Two of these per robot, 80 a year, fix a column to its deck, one in front and one behind. Take the column's face and the deck's top as datums.

The column has two M8 bolts, 159 mm apart and 21 above the deck, and must be able to slide 70 mm sideways along the piece before they are tightened. The deck has two slots for M8, 146 mm apart, running away from the column; the bolts stand 27 mm from the column's face.

With the robot's head pushed, one piece is pulled upward by 470 N while the column tries to slip along it with 740 N. Washers on the column are 16 mm across. The surroundings are a clean room, wiped with alcohol.

An L of 304 sheet joins the two faces: legs of 45 mm, 270 mm long, 5 mm thick.

The pull of 470 N acts about 22 mm from the upright leg, so 10 N m bends the base. If only 120 mm of length near the bolts carries it, the stress is about 21 MPa. The slip is held by friction, 370 N for each of the two column bolts.

Sideways adjustment comes from two slots in the upright leg, 9 mm wide and 84 mm long, centred 158 mm apart. At 21 mm height the 16 mm washers clear the inner bend, which ends at 10, by 3 mm. The base has plain 9 mm holes, because the deck supplies the other direction.

The slots lie near the bend and would be pulled out of shape by it, so they are cut after folding. The upper corners are cut off at 24 mm.

The model, in build123d:

```python
"""Column angle. Slides on the deck along y; the column slides in its slots along x."""

from typing import NamedTuple
from build123d import *

PX = (1, 0, 0)
PY = (0, 1, 0)
NY = (0, -1, 0)
PZ = (0, 0, 1)
NZ = (0, 0, -1)
BOTH = (-1, 1)
CLEAR = {2.5: 2.9, 3: 3.4, 4: 4.5, 5: 5.5, 6: 6.6, 8: 9, 10: 11}
COUNTERBORE = {3: (6, 3.3), 4: (8, 4.4), 5: (10, 5.4), 6: (11, 6.5)}  # for ISO 4762 heads


class Holes(NamedTuple):
    """Like holes: their mouths, the way into the metal, and the depth of the full diameter."""
    at: list
    way: tuple
    d: float
    depth: float
    through: bool = False
    thread: float = 0  # depth of thread; d is then its major diameter
    pitch: float = 0
    head: tuple = ()  # counterbore: diameter, depth
    sink: float = 0  # diameter of a countersink or lead-in
    fit: bool = False  # reamed or bored, H7
    flat: bool = False  # flat bottom


def passing(at, way, size, depth, head=False, sunk=False):
    return Holes(at, way, CLEAR[size], depth, True, head=COUNTERBORE[size] if head else (), sink=2.24 * size if sunk else 0)


DECK_SLOT_X = (2, 148)
ANGLE_LEG, ANGLE_T, ANGLE_R, ANGLE_L, ANGLE_X, ANGLE_CUT = 45, 5, 5, 270, 75, 24
ANGLE_SLOT_X, ANGLE_SLOT_L, ANGLE_SLOT_Z, ANGLE_BOLT_Y = 79, 84, 21, 27
ANGLE_HOLES = {"deck bolts": passing([(x - ANGLE_X, ANGLE_BOLT_Y, ANGLE_T) for x in DECK_SLOT_X], NZ, 8, ANGLE_T)}


def on(at, up=PZ, x=None):
    """A place whose z axis is up."""
    up = Vector(up)
    return Location(Plane(Vector(at), x or (PY if abs(up.X) > 0.9 else PX), up))


def sheet_plane(y):
    """Sketches on it have x to the right and z up, and grow toward the front."""
    return Plane.XZ.offset(-y)


def half_section(points):
    with BuildSketch(Plane.XZ) as half:
        Polygon(*dict.fromkeys(points), align=None)
    return half.sketch


def core_size(holes):
    return round((holes.d - holes.pitch) * 20) / 20


def hole_section(h):
    r, top = h.d / 2, h.head[1] if h.head else 0
    points = [(0, 0), *([(h.head[0] / 2, 0), (h.head[0] / 2, top)] if h.head else [])]
    points += [(h.sink / 2, top), (r, top + h.sink / 2 - r)] if h.sink else [(r, top)]
    if not h.depth:
        return points + [(0, points[-1][1])]
    if h.thread and not h.through:
        points += [(r, h.thread), (core_size(h) / 2, h.thread)]
        r = core_size(h) / 2
    return points + [(r, h.depth), (0, h.depth + (0 if h.through or h.flat else 0.6 * r))]


def drill(table):
    for holes in table.values():
        tool = Solid.revolve(half_section(hole_section(holes)).face(), 360, Axis.Z)
        add([tool.moved(on(at, holes.way)) for at in holes.at], mode=Mode.SUBTRACT)


def bent_section(plane, wide, high, t, r):
    """A closed frame of sheet with four bends, about the plane's origin; each bent piece keeps a part of it."""
    with BuildSketch(plane) as frame:
        RectangleRounded(wide, high, r + t)
        RectangleRounded(wide - 2 * t, high - 2 * t, r, mode=Mode.SUBTRACT)
    return frame.sketch


with BuildPart() as angle:
    extrude(bent_section(Plane.YZ.shift_origin((0, ANGLE_LEG, ANGLE_LEG)), 2 * ANGLE_LEG, 2 * ANGLE_LEG, ANGLE_T, ANGLE_R), amount=ANGLE_L / 2, both=True)
    with BuildSketch(sheet_plane(ANGLE_LEG)):
        Polygon(*[(s * x, z) for s in BOTH for x, z in ((ANGLE_L / 2, 0), (ANGLE_L / 2, ANGLE_LEG - ANGLE_CUT), (ANGLE_L / 2 - ANGLE_CUT, ANGLE_LEG))[::s]], align=None)
        with Locations(*[(s * ANGLE_SLOT_X, ANGLE_SLOT_Z) for s in BOTH]):
            SlotOverall(ANGLE_SLOT_L, CLEAR[8], mode=Mode.SUBTRACT)
    extrude(amount=ANGLE_LEG, dir=NY, mode=Mode.INTERSECT)
    drill(ANGLE_HOLES)

result = angle.part
```
